A greenhouse spraying robot has a welded frame, and this is the long member on each side of it. Positions count from the member's middle, y along the robot.

- Four crossmembers, 30 mm square, butt against its inner side at y = ±200 and ±400. Their tops are flush with its own, so that floor plates lie flat across both.
- Posts 30 mm square stand on it at y = ±235.
- 3 mm end plates close the frame at y = ±415.
- Each floor plate is held from above by an M5 screw at y = ±290, 5 mm inboard of the centre line. The underside can't be reached later.
- Worst load: a pull at the top of the robot puts 130 N m into it at the rear post, about the crosswise axis.
- It is always damp, with spray residue.
- 200 a year.

The member is straight, is welded to tubes 30 mm square and takes bending at one post, so I use the same stock: square tube 30 × 30 × 1.5 in S235, sawn to 830 mm. That fills the space between the end plates and brings all the tops flush without packing.

The section modulus is about 1,465 mm³, so 130 N m gives 89 MPa if the rail takes it alone. S235 yields at 235.

A 1.5 mm wall is too thin to tap for M5, and a loose nut couldn't be held inside. Two 7 mm holes take blind rivet nuts, at y = ±290 and 5 mm off the centre line. They go through the top wall only, so the underside stays closed. The hole pattern is the same from either end, and a rail turned end for end serves the other side. Powder coat follows after welding.

The model, in CadQuery:

```python
"""Rail."""

import cadquery as cq

RIVET_NUT = 7
TUBE, TUBE_WALL, TUBE_R = 30, 1.5, 3
RAIL_X = 255
FRAME_END = 415
DECK_SCREW = (250, 290)
SIDES = (1, -1)


def square_tube(length, w=TUBE, h=TUBE):
    bore = (
        cq.Workplane("XY")
        .box(w - 2 * TUBE_WALL, length, h - 2 * TUBE_WALL)
        .edges("|Y")
        .fillet(TUBE_R - TUBE_WALL)
    )
    return cq.Workplane("XY").box(w, length, h).edges("|Y").fillet(TUBE_R).cut(bore)


rivet_holes = (
    cq.Workplane("XY")
    .pushPoints([(DECK_SCREW[0] - RAIL_X, s * DECK_SCREW[1]) for s in SIDES])
    .circle(RIVET_NUT / 2)
    .extrude(TUBE)
)

result = square_tube(2 * FRAME_END).cut(rivet_holes)
```
